A cross shaft passes through both side walls of a dry underwater housing, and an arm sits on each end. At each wall we need something that carries the shaft and keeps the sea out, to 4 m depth.

Datum: the outer face of the wall's boss, on the shaft's axis. The boss has a 30 mm bore, 28 mm long, with a short lead-in at its outer end. The shaft is stainless steel, 15.9 mm in diameter. The arm's inner face turns 3 mm outside the datum and must not rub. The shaft seal is a standard 16 x 24 x 5 lip seal, to be replaced from outside.

The shaft swings through 70° at up to 22°/s, with up to 500 N across it at one wall. The walls are plastic and lean a little under water pressure, and the shaft must not bind when they do. 100 pieces a year.

Bearing and seal seat are turned in one piece, so they share an axis. Acetal runs on a stainless shaft without grease and isn't harmed by sea water.

The body is 30.04 mm in diameter, a light press in the boss. A groove 27 mm across takes an O-ring of 2 mm cord, squeezed into 1.5 mm. A 36 mm flange, 2.4 mm thick, stops against the boss and leaves the arm 0.6 mm. The lip seal presses in from outside.

Only 6 mm of the bore, next to the seal, carries the shaft at 16 mm. Beyond that it opens to 17 mm. With 0.1 mm of play, a 6 mm land lets the bush lean about 1° before it binds; a bearing over all 23 mm behind the seal would allow 0.25°. The pressure on the land is 500 / (16 x 6) = 5.2 MPa, which acetal bears at this slow swing.

The model, in CadQuery:

```python
"""Pivot bush. Bearing and seal holder in one; z = 0 is under its flange"""

import cadquery as cq

LEAD = 0.5  # lead-in chamfer
ARM_PLAY = 0.6
HULL_X = 112
WALL = 4
ROOM_X = HULL_X - WALL
SEAL_T = 5
RING_GROOVE_W = 2.8
PIVOT_D = 16
ARM_X = 139
GLAND_BUSH_D, GLAND_BUSH_X, GLAND_BUSH_RING_D, PIVOT_SEAL_D, GLAND_BUSH_RING_Z = 30, 136, 27, 24, -14  # seal DIN 3760, 16 x 24 x 5
PIVOT_LAND_L, PIVOT_RELIEF_D = 6, 17  # a short land beside the seal lets the bush lean with the wall under water


def turned(*profile):
    """Revolves a profile of (diameter, z) points about the z axis."""
    return cq.Workplane("XZ").polyline([(d / 2, z) for d, z in profile]).close().revolve(360, (0, 0, 0), (0, 1, 0))


length, flange, ring = GLAND_BUSH_X - ROOM_X, ARM_X - GLAND_BUSH_X - ARM_PLAY, GLAND_BUSH_RING_Z
d, land = GLAND_BUSH_D + 0.04, -SEAL_T - PIVOT_LAND_L
bush = turned(
    (PIVOT_RELIEF_D, -length), (d - 2, -length), (d, 1 - length),
    (d, ring - RING_GROOVE_W / 2), (GLAND_BUSH_RING_D, ring - RING_GROOVE_W / 2),
    (GLAND_BUSH_RING_D, ring + RING_GROOVE_W / 2), (d, ring + RING_GROOVE_W / 2),
    (d, 0), (36, 0), (36, flange),
    (PIVOT_SEAL_D + 1, flange), (PIVOT_SEAL_D, flange - LEAD), (PIVOT_SEAL_D, -SEAL_T),
    (PIVOT_D, -SEAL_T), (PIVOT_D, land), (PIVOT_RELIEF_D, land - 1),
)

result = bush
```
